Upper half of a clamp that holds a drone's arm at both ends, at the body and at the motor pod. One design must serve both places: 3600 a year.

The lower half is a saddle in the neighbouring part, its top face 0.5 mm below the tube's axis. Take the tube's end as x = 0, with the tube leaving along +x:

- tube: carbon, 40 mm outside, with a 3.2 mm hole on top at x = 35 for a cross screw that keeps it from turning or sliding;
- threads in the saddle part: M3 at x = 29 and 41, y = ±26.

The worst case is at the body. If nothing else held the arm, the tube would push up here with 3.2 kN near x = 35. Outdoors, wet, with pesticide.

At 3600 a year a die casting earns its tool, and A380 suits a thin arched shell.

The shell is a half cylinder of 23 mm radius over the tube's 20 mm, so 3 mm thick, and grips 57 mm of its length. Its lower face stands 0.5 mm above the axis. With the saddle 0.5 mm below, a 1 mm gap stays open and the screws really squeeze the tube.

The load comes up near x = 35, so one pair of ears, 24 long and 5 thick, is centred there and takes all four screws: 0.8 kN each. An end wall covers the tube's end, with 1.4 mm of room behind it at the lower face. The wall's inner side draws at 2°, so 0.7 mm is left at the crown, and the rounded corner there starts only 0.1 mm from the tube. A tube cut slightly long would ride up on it and hold the shell off, so the tube's outer edge must get a 0.5 mm chamfer: it then clears the corner even if it ends 0.5 mm too far in.

On the crown a small flat pad at x = 35 seats the cross screw, threaded M3 through about 3.5 mm of metal. Three shallow grooves cross the crown and leave 1.8 mm under them.

The outer ends draw at 1.5° and the ears at 3°, hollow corners are rounded 0.6 mm, and the screw holes are drilled afterwards. Paint protects the casting.

CAD program (FreeCAD, mm):

```python
"""Tube clamp. The tube ends at x = 0 and leaves along +x."""

import math
import FreeCAD as App
import Part
from FreeCAD import Vector

TUBE_D = 40
SPLIT = 0.5  # half the gap between a clamp and its saddle
M3_CLEAR = 3.4
CLAMP_L, CLAMP_R, CLAMP_END = 57, 23, 3.6  # its length over the tube, and its end wall
END_ROOM, CAST_ROUND = 1.4, 0.6  # behind the tube; in the hollow corners of die castings
CLAMP_SCREWS = [(x, y) for x in (29, 41) for y in (-26, 26)]  # from the tube's end
EAR_L, EAR_W, EAR_T = 24, 60, 5
CLAMP_GROOVES, CLAMP_GROOVE_R, CLAMP_GROOVE_DEEP = (6, 16, 26), 2, 1.2  # across its crown
CROSS_X, CROSS_Z = 35, 23.5  # the cross screw


def outline(x0, x1, width, z, radius):
    """A rectangle with round corners, at height z."""
    y = width / 2 - radius
    centres = [(x1 - radius, y), (x0 + radius, y), (x0 + radius, -y), (x1 - radius, -y)]
    arcs = []
    for i, (cx, cy) in enumerate(centres):
        angles = [math.radians(90 * i + a) for a in (0, 45, 90)]
        arcs.append(Part.Arc(*[Vector(cx + radius * math.cos(a), cy + radius * math.sin(a), z) for a in angles]))
    edges = []
    for arc, following in zip(arcs, arcs[1:] + arcs[:1]):
        edges += [arc.toShape(), Part.LineSegment(arc.EndPoint, following.StartPoint).toShape()]
    return Part.Wire(edges)


def barrel(radius, x0, x1):
    """A cylinder along x, with its seam underneath."""
    return Part.makeCylinder(radius, x1 - x0, Vector(x1, 0, 0), Vector(-1, 0, 0))


def drafted(x0, x1, width, z0, z1, draft):
    """A block along x whose ends lean inward from z0 toward z1."""
    inset = (z1 - z0) * math.tan(math.radians(draft))
    points = [(x0, z0), (x1, z0), (x1 - inset, z1), (x0 + inset, z1), (x0, z0)]
    side = Part.makePolygon([Vector(x, -width / 2, z) for x, z in points])
    return Part.Face(side).extrude(Vector(0, width, 0))


def on_barrel(edge):
    """Whether an edge ends on the outside of the clamp's barrel."""
    return all(abs(math.hypot(v.Y, v.Z) - CLAMP_R) < 1e-3 for v in edge.Vertexes)


drilled = True

clamp = barrel(CLAMP_R, -CLAMP_END - 1, CLAMP_L + 1).common(drafted(-CLAMP_END, CLAMP_L, 70, SPLIT, 30, 1.5))

# the ears, with a draft of 3 degrees
inset = EAR_T * math.tan(math.radians(3))
ear_x0, ear_x1 = CROSS_X - EAR_L / 2, CROSS_X + EAR_L / 2
ears = Part.makeLoft([
    outline(ear_x0, ear_x1, EAR_W, SPLIT, 4),
    outline(ear_x0 + inset, ear_x1 - inset, EAR_W - 2 * inset, SPLIT + EAR_T, 4 - inset),
], True, True)
clamp = clamp.fuse(ears).removeSplitter()

# where the ears meet the barrel
clamp = clamp.makeFillet(CAST_ROUND, [
    e for e in clamp.Edges
    if e.CenterOfMass.z > SPLIT + 1 and abs(e.CenterOfMass.x - CROSS_X) < EAR_L / 2 + 0.1 and on_barrel(e)
])

# the boss of the cross screw
boss = Part.makeCone(5, 5 - 2.5 * math.tan(math.radians(15)), 2.5, Vector(CROSS_X, 0, CROSS_Z - 2.5))
clamp = clamp.fuse(boss).removeSplitter()

groove_z = CLAMP_R + CLAMP_GROOVE_R - CLAMP_GROOVE_DEEP
for x in CLAMP_GROOVES:
    clamp = clamp.cut(Part.makeCylinder(CLAMP_GROOVE_R, 2 * CLAMP_R, Vector(x, -CLAMP_R, groove_z), Vector(0, 1, 0)))

# the room for the tube, rounded at its end
clamp = clamp.cut(barrel(TUBE_D / 2, -2, CLAMP_L + 2).common(drafted(-END_ROOM, 80, 70, 0, 30, 2))).removeSplitter()
clamp = clamp.makeFillet(CAST_ROUND, [
    e for e in clamp.Edges if isinstance(e.Curve, Part.Ellipse) and abs(e.CenterOfMass.x) < END_ROOM
])

if drilled:
    for x, y in CLAMP_SCREWS:
        clamp = clamp.cut(Part.makeCylinder(M3_CLEAR / 2, EAR_T, Vector(x, y, SPLIT)))
    clamp = clamp.cut(Part.makeCylinder(3 / 2, 8, Vector(CROSS_X, 0, CROSS_Z - 8)))

result = clamp
Part.show(result)
```
